A spinning brush at a robot's front corner flicks dirt from skirting boards into its path. It turns at 150 rpm while the robot drives at 0.35 m/s, and the motor can give 0.1 N m before it stalls. Heights are from the floor, on the shaft's axis: the shaft is 5 mm round down to a shoulder at 8.3 mm, and below it a 4 mm square with two sprung barbs that catch under a ledge at 5.2 mm and end at 3.6 mm; the robot's underside is at 8.8 mm. Bristles come as bundles 2.4 mm thick, to be driven in with a wire staple, and should sweep the floor out to about 70 mm. Owners pull the brush off by hand to remove hair. Make 60,000 a year, plus whatever spares the customer orders.

The hub has to grip staples, stand up to grit and come off by hand. PA6 is tough enough for a staple to bite without splitting it, so I mould the hub and drill the bristle holes afterwards.

Three arms pass a point 7.5 times a second at 150 rpm. The robot moves 47 mm between passes. The bristles touch the floor from about 50 to 70 mm from the shaft's axis. A spot by the skirting board, 65 mm to the side, stays under them for 52 mm of travel, and they run forward there to meet it, so an arm always sweeps it. Straight ahead of the shaft each pass sweeps only 20 mm, from 50 to 70 mm in front. An arm points straight back 2.5 passes, or 117 mm, later, when that stretch lies 47 to 67 mm behind the shaft, so the bristles sweep it again and add only 3 mm. That makes 23 of every 47 mm, so half the spots there are missed. To miss none, the robot must slow to 0.15 m/s, which is 20 mm between passes. The arms end at radius 25 mm and hold the bundles 6 mm deep. The holes slope 11° downward, so the bristles meet the floor and bend along it.

The hub is 28 mm across and 4.8 mm high, between 3.5 and 8.3 mm above the floor. That leaves 0.5 mm to the underside. A square hole of 4.15 mm takes the drive. From below, a 6.2 mm recess forms the ledge at 5.2 mm that the barbs catch. The hub is hollowed from above to a floor 1.8 mm thick, which saves material.

The part in build123d (millimetres):

```python
"""Side brush."""

from build123d import *

DRAFT = 0.6
SIDE_ARMS = 3
SIDE_HUB_R = 14
SIDE_ARM_R = 25
SIDE_Z = (3.5, 8.3)
SIDE_OFFSET = 4
SIDE_DROOP = 11
SIDE_SHAFT, SIDE_BARB_Z, TUFT_D, TUFT_ROOT, TUFT_Z = 4, 5.2, 2.4, 6, 5.3


def rects(w, h, *spots, r=0):
    with BuildSketch() as sketch:
        with Locations(*(spots or [(0, 0)])):
            RectangleRounded(w, h, r) if r else Rectangle(w, h)
    return sketch.sketch


def discs(d, *spots):
    with BuildSketch() as sketch:
        with Locations(*(spots or [(0, 0)])):
            Circle(d / 2)
    return sketch.sketch


def outline(*corners, r=0):
    left_turning = sum(a[0] * b[1] - a[1] * b[0] for a, b in zip(corners, corners[1:] + corners[:1])) > 0
    with BuildSketch() as sketch:
        Polygon(*(corners if left_turning else corners[::-1]), align=None)
        if r:
            fillet(sketch.vertices(), r)
    return sketch.sketch


def drafted(sketch, start, end, draft=DRAFT, on=Plane.XY):
    """The sketch drawn from start to end along the plane's normal, narrowing by the draft on its way."""
    solids = []
    for face in sketch.faces():
        face, way = face if face.normal_at().Z > 0 else -face, Vector(0, 0, abs(end - start))
        solid = Solid.extrude_taper(face, way, draft) if draft else Solid.extrude(face, way)
        solids.append(on.offset(start).location * (solid if end > start else solid.mirror(Plane.XY)))
    return solids


def pad(sketch, start, end, draft=DRAFT, on=Plane.XY):
    add(drafted(sketch, start, end, draft, on))


def pocket(sketch, start, end, draft=DRAFT, on=Plane.XY):
    add(drafted(sketch, start, end, draft, on), mode=Mode.SUBTRACT)


def holes(d, spots, start, end, on=Plane.XY):
    pocket(discs(d, *spots), start, end, 0, on)


def turned(*profile, at=(0, 0), mode=Mode.ADD, on=Plane.XY):
    """Revolves corners (r, z) about the plane's normal through at; the seam lies toward the plane's +y."""
    solid = Solid.revolve((Plane.YZ * outline(*profile)).face(), 360, Axis.Z)
    add(on.location * Pos(*at) * solid, mode=mode)


TUFT_PLACES = [Rot(0, 0, k * 360 / SIDE_ARMS) * Pos(SIDE_ARM_R, SIDE_OFFSET, TUFT_Z) * Rot(0, 90 + SIDE_DROOP, 0) for k in range(SIDE_ARMS)]
drilled = True

low, high = SIDE_Z
with BuildPart() as hub:
    turned((0, low), (SIDE_HUB_R - 5, low), (SIDE_HUB_R - 0.2, low + 1.8), (SIDE_HUB_R, high), (0, high))
    for k in range(SIDE_ARMS):
        pad(Rot(0, 0, k * 360 / SIDE_ARMS) * outline((7, SIDE_OFFSET - 3.4), (SIDE_ARM_R, SIDE_OFFSET - 2.3), (SIDE_ARM_R, SIDE_OFFSET + 2.3), (7, SIDE_OFFSET + 2.3)), high, low, 2)
    turned((4.2, high + 1), (4.3, low + 1.8), (SIDE_HUB_R - 5, low + 1.8), (SIDE_HUB_R - 2, low + 3), (SIDE_HUB_R - 1.8, high + 1), mode=Mode.SUBTRACT)
    pocket(rects(SIDE_SHAFT + 0.15, SIDE_SHAFT + 0.15), high, low, 0)
    holes(6.2, [(0, 0)], low, SIDE_BARB_Z)
    for place in TUFT_PLACES * drilled:
        holes(TUFT_D, [(0, 0)], -TUFT_ROOT - 1, 2, Plane(place))

result = hub.part
```
